A laser scanner looks out of a driverless vehicle through a slot round its body. Behind the slot, battery and wiring would show. A liner on each side hides them without getting into the scanner's view.

Datum: vehicle centre at floor level; x outward, y forward, mm. The sides are mirror images.

- Slot: floor at 252 high, ceiling at 301. The liner reaches from y −200 to the centreline in front.
- Scanner: centre at (0, 240). It is blind within 45 degrees of straight back. Its plugs reach back to y 186.
- Posts: 25 square, centred at x 105, y ±87.5. Each has an M4 nut in its outer face, 273.5 high, whose head stands 1 proud. Above it a cleat, 6 thick, reaches 30 outward from the same face; its underside is 295 high.
- It carries no load but a touch of the hand.
- 400 a year.

The scanner's blind sector decides the shape. Its edge runs at 45 degrees from (0, 240), so the liner turns in at 45 degrees too and stays about 13 mm behind that edge all the way. A second fold of 45 degrees takes it across the front at y 167, which leaves 19 mm to the scanner's plugs.

Along the side its outer face lies at x 120: post, nut head and the 1.5 mm sheet. Two 5 mm holes take the M4 screws, with some room for posts that welding has moved.

It is a strip of DC01, 40 mm high, laser cut and folded twice. Centred on the nuts, it stands 1.5 mm over the slot's floor, 1.5 under the posts' cleats and 7.5 under the ceiling. The strip is symmetrical about its middle height, so one shape turned over serves the other side. The two ends leave a 2 mm gap on the centreline.

CAD program (CadQuery, mm):

```python
"""Slot liner. x and y are the vehicle's; z = 0 is the strip's middle height, 273.5 above the vehicle's datum."""

import math

import cadquery as cq

SKIN = 1.5
TUBE = 25
COVER_HOLE = 5
RIVET_HEAD_T = 1
SLOT_END_Y = -200
UPRIGHT_X, UPRIGHT_Y = 105, 87.5
FRAME_X, FRAME_Y = UPRIGHT_X + TUBE / 2, UPRIGHT_Y + TUBE / 2
LINER_X = FRAME_X + RIVET_HEAD_T + SKIN
LINER_H = 40
LINER_NOSE = 55
SIDES = (1, -1)  # front post, rear post

shoulder = FRAME_Y + 2
nose = shoulder + LINER_X - LINER_NOSE
mitre = SKIN * math.tan(math.radians(45 / 2))  # setback of the inside corners at the 45 degree bends

outside = [(LINER_X, shoulder), (LINER_NOSE, nose)]
inside = [(LINER_X - SKIN, shoulder - mitre), (LINER_NOSE - mitre, nose - SKIN)]


def corners(points):
    """Selector of the upright edges at two corners of the section."""
    a, b = points
    return cq.selectors.NearestToPointSelector((*a, 0)) + cq.selectors.NearestToPointSelector((*b, 0))


liner = (
    cq.Workplane("XY")
    .polyline([
        (LINER_X, SLOT_END_Y),
        *outside,
        (1, nose),
        (1, nose - SKIN),
        *inside[::-1],
        (LINER_X - SKIN, SLOT_END_Y),
    ])
    .close()
    .extrude(LINER_H / 2, both=True)
    .edges("|Z").edges(corners(inside)).fillet(SKIN)
    .edges("|Z").edges(corners(outside)).fillet(2 * SKIN)
    .faces(">X").workplane(origin=(LINER_X, 0, 0))
    .pushPoints([(s * UPRIGHT_Y, 0) for s in SIDES])
    .hole(COVER_HOLE)
)

result = liner
```
